A wearable arm support rests on the lower back through a stiff lumbar plate. This part is the cushion core between plate and wearer.

- Datum: the plate's vertical centre line; y is height.
- The plate is flat for 62 mm to each side, then curves round the wearer with a 98 mm inside radius. The belt carries that curve on to 62°.
- Four hook patches, 2.5 mm thick, hold the cushion at (±36, 80) and (±19, 156). A 0.35 mm cloth lies between them and the core.
- A height button sits at (0, 138). Its head is 14 mm across and 1 mm thick, and moves 3.5 mm toward the wearer when pressed.
- The cushion presses on the back with about 50 N, for whole shifts.
- Cloth and edge tape are added later; the tape needs rounded corners.
- Stay within 385 mm along the curve, and between y = 0 and y = 220.
- 1,000 a year.

The core has to spread 50 N, follow the plate and leave the button free. I cut it from 5 mm foam sheet with a steel-rule die, which is cheap to make for 1,000 a year and gives the same outline each time.

It measures 352 mm along the curve and 194 mm in height, about 0.06 m². Evenly spread, 50 N is then less than 1 kPa. The corners have radii of 30 and 40 mm, so that edge tape can run round them without folds.

The foam is cut flat and takes its curve on the plate: straight for 62 mm each side, then 62° at 90.15 mm on the wearer's face. That is the belt's curve less plate, patches, cloth and foam.

The pressed button reaches 4.5 mm from the plate, while the foam begins at 2.85 mm. A 20 mm hole at y = 138 gives the head 3 mm of room all round.

The part in build123d (millimetres):

```python
"""Lumbar pad."""

import math
from build123d import *

BUTTON_AT = 138
WELL_D = 20
LUMBAR_T = 2
FOAM_T = 5
CLOTH_T = 0.35
HOOK_PATCH = (15, 40, 2.5)  # self-adhesive patches hold the pad, which peels off for washing
BELT_AT = 112
BELT_R = 100
BELT_FLAT = 62
BELT_BENDS = (62, 28, 90)
LUMBAR_PAD_HALF = [(90, 6, 30), (176, 58, 40), (176, 168, 40), (92, 200, 40)]


def sin(angle):
    return math.sin(math.radians(angle))


def cos(angle):
    return math.cos(math.radians(angle))


def tan(angle):
    return math.tan(math.radians(angle))


def polar(radius, angle):
    return radius * cos(angle), radius * sin(angle)


def both_halves(half, *middle):
    """The corners of a symmetric outline, from those of its right half."""
    return [*half, *middle, *((-x, y, r) for x, y, r in reversed(half))]


def outline(corners, inset=0.0, z=0.0):
    """A face through rounded corners, drawn in by inset."""
    points, ends, edges = [Vector(x, y, z) for x, y, _ in corners], [], []
    for k, (_, _, r) in enumerate(corners):
        come, go = (points[k] - points[k - 1]).normalized(), (points[(k + 1) % len(points)] - points[k]).normalized()
        turn = math.degrees(math.atan2(come.cross(go).Z, come.dot(go)))
        inward = Vector(0, 0, 1).cross(come + go).normalized()
        corner = points[k] + inward * (inset / cos(turn / 2))
        r = r and max(r - inset * math.copysign(1, turn), 0.3)
        reach = r * tan(abs(turn) / 2)
        ends.append((corner - come * reach, corner + inward * math.copysign(r / cos(turn / 2) - r, turn), corner + go * reach))
    for k, (a, middle, b) in enumerate(ends):
        if (a - ends[k - 1][2]).length > 1e-6:
            edges.append(Edge.make_line(ends[k - 1][2], a))
        if corners[k][2]:
            edges.append(Edge.make_three_point_arc(a, middle, b))
    return Face(Wire(edges))


def oblong(x0, x1, y0, y1, r=0):
    return [(x0, y0, r), (x1, y0, r), (x1, y1, r), (x0, y1, r)]


def k_factor(radius, t):
    return 0.38 if radius <= t else 0.43 if radius <= 3 * t else 0.5


def allowance(angle, radius, t):
    return math.radians(abs(angle)) * (radius + k_factor(radius, t) * t)


def bend_start(bend, t):
    x, y, heading, angle, radius = bend
    return Pos(x, y) * Rot(0, 0, heading) * Pos(-allowance(angle, radius, t) / 2, 0)


def curl(bend, t, share=1.0):
    """The turn about a bend's axis, seen from where the bend starts."""
    height = t + bend[4] if bend[3] > 0 else -bend[4]
    return Pos(0, 0, height) * Rot(0, -bend[3] * share, 0) * Pos(0, 0, -height)


def beyond(chain, t):
    """Where the flat comes to lie after a chain of bends."""
    place = Location()
    for bend in chain:
        start = bend_start(bend, t)
        place = place * start * curl(bend, t) * Pos(-allowance(*bend[3:], t), 0) * start.inverse()
    return place


def in_a_row(start, heading, t, steps):
    """Bends along a strip, from steps of (straight before it, angle, radius) and perhaps a skew; and the length that they take."""
    chain, run = [], 0
    for straight, angle, radius, *skew in steps:
        length = allowance(angle, radius, t) / cos(sum(skew))
        x, y = polar(run + straight + length / 2, heading)
        chain.append((start[0] + x, start[1] + y, heading + sum(skew), angle, radius))
        run += straight + length
    return chain, run


def bent_zone(face, bend, t):
    """The part of a blank that lies in a bend, wrapped round it."""
    length, sections = allowance(*bend[3:], t), []
    count = max(4, round(abs(bend[3]) / 6), round(length / 4))
    for k in range(count + 1):
        x = length * k / count
        if k in (0, count):
            ys = [v.Y for v in face.vertices() if abs(v.X - x) < 1e-4]
        else:
            ys = [v.Y for e in face.intersect(Edge.make_line((x, -2000), (x, 2000))) for v in e.vertices()]
        sections.append(curl(bend, t, k / count) * Wire.make_polygon([(0, min(ys), 0), (0, max(ys), 0), (0, max(ys), t), (0, min(ys), t)]))
    if abs(face.area - length * face.bounding_box().size.Y) > 1e-3:
        return Solid.make_loft(sections)
    return Solid.revolve(Face(sections[0]), abs(bend[3]), Axis((0, 0, t + bend[4] if bend[3] > 0 else -bend[4]), (0, -bend[3], 0)))


def bent(blank, t, *chains, span=2000):
    """A flat blank of thickness t, bent along each chain of bends in turn; a bend's line reaches span to each side."""
    base, solids = blank, []
    for chain in chains:
        rest = None
        for k, bend in enumerate(chain):
            start, place, length = bend_start(bend, t), beyond(chain[:k], t), allowance(*bend[3:], t)
            far, zone = (start * outline(oblong(0, x, -span, span)) for x in (2000, length))
            if k:
                solids += [place * Solid.extrude(f, (0, 0, t)) for f in (rest - far).faces()]
            else:
                rest, base = base, Compound((base - far).faces())
            solids += [place * start * bent_zone(start.inverse() * f, bend, t) for f in (rest & zone).faces()]
            rest = Compound((rest & start * outline(oblong(length, 2000, -span, span))).faces())
        solids += [beyond(chain, t) * Solid.extrude(f, (0, 0, t)) for f in rest.faces()]
    first, *others = [Solid.extrude(f, (0, 0, t)) for f in base.faces()] + solids
    return first.fuse(*others, tol=1e-4)


def both_ways(t, y, steps):
    return [in_a_row((0, y), heading, t, steps)[0] for heading in (0, 180)]


def make_from(flat, t, chains, span=2000):
    with BuildPart() as part:
        add(bent(flat, t, *chains, span=span))
    return part.part


def with_holes(corners, *holes, inset=0.0):
    with BuildSketch() as blank:
        add(outline(corners, inset))
        if holes:
            add(list(holes), mode=Mode.SUBTRACT)
    return blank.sketch.face()


def round_holes(*holes):
    return [Pos(x, y) * Face(Wire.make_circle(d / 2)) for (x, y), d in holes]


def flat_sheet(pad, *holes):
    corners, *rest = pad
    return with_holes(corners, *holes), *rest


PAD_GAP = HOOK_PATCH[2] + CLOTH_T  # from the lumbar plate to the foam
LUMBAR_PAD = (both_halves(LUMBAR_PAD_HALF), FOAM_T, both_ways(FOAM_T, BELT_AT, [(BELT_FLAT, -BELT_BENDS[0], BELT_R - LUMBAR_T - PAD_GAP - FOAM_T)]), 2000)


def button_well():
    """Room in the lumbar pad for the height button's head."""
    return round_holes(((0, BUTTON_AT), WELL_D))[0]


result = make_from(*flat_sheet(LUMBAR_PAD, button_well()))
```
